- Job: the parking place for the pull handle of a recoil starter, on the outside of its cover.
- Datum: the flat of the cover at the rope outlet, and the rope's axis.
- A steel eyelet holds this part down. Its shoulder is 9.2 mm across and 2 mm high; its head above is 11 mm across and 1.5 mm thick. Setting the eyelet must not load this part.
- The handle's stem ends in a flat face 13 mm across. The rope pulls it home with about 4 N, and it snaps back hard when let go.
- The stem must find its place by itself and must not strike the eyelet.
- Outdoors: rain, sun, dust, vibration.
- 200,000 a year.

A handle that snaps home wants a tough, quiet stop, so this is a polypropylene moulding shaped as a shallow cup.

The foot is 19.5 mm across and the cup 7.5 mm high. Its bore is 14.5 mm at the mouth and narrows to 14.1 mm, leaving about 0.5 mm round the 13 mm stem. The rounded mouth guides the stem in.

The stem lands on a ledge 3.8 mm above the cover. The eyelet's head tops out at 3.5 mm, in an 11.4 mm recess, so the handle strikes plastic and not steel.

Under the head the floor is 1.8 mm thick, 0.2 mm less than the height of the eyelet's shoulder, and its hole is 9.4 mm. So the shoulder takes the setting force on the cover, and the head only traps the seat. A 2 mm floor would leave no gap under the head: moulded 0.1 mm too thick, it would be squeezed before the shoulder reaches the cover. The gap lets the seat lift by 0.2 mm; with the handle home, the rope's 4 N presses it down on the cover.

The model, in CadQuery:

```python
"""Handle seat."""

import cadquery as cq

SEAT_D, SEAT_H, SEAT_BORE = 19.5, 7.5, 14.5
SEAT_FLOOR, SEAT_LEDGE, SEAT_WELL_D, SEAT_HOLE_D = 1.8, 3.8, 11.4, 9.4  # the floor stays 0.2 mm below the eyelet's head

section = (
    cq.Sketch()
    .polygon([
        (SEAT_HOLE_D / 2, 0), (SEAT_D / 2, 0), (SEAT_D / 2 - 0.15, SEAT_H), (SEAT_BORE / 2, SEAT_H), (SEAT_BORE / 2 - 0.2, SEAT_LEDGE),
        (SEAT_WELL_D / 2, SEAT_LEDGE), (SEAT_WELL_D / 2 - 0.1, SEAT_FLOOR), (SEAT_HOLE_D / 2, SEAT_FLOOR), (SEAT_HOLE_D / 2, 0),
    ])
    .vertices(">Y or >X")
    .fillet(0.8)
    .reset()
    .vertices(cq.selectors.NearestToPointSelector((SEAT_BORE / 2 - 0.2, SEAT_LEDGE, 0)))
    .fillet(0.3)
    .reset()
)

seat = cq.Workplane("XZ").placeSketch(section).revolve(360, (0, 0, 0), (0, 1, 0))

result = seat
```
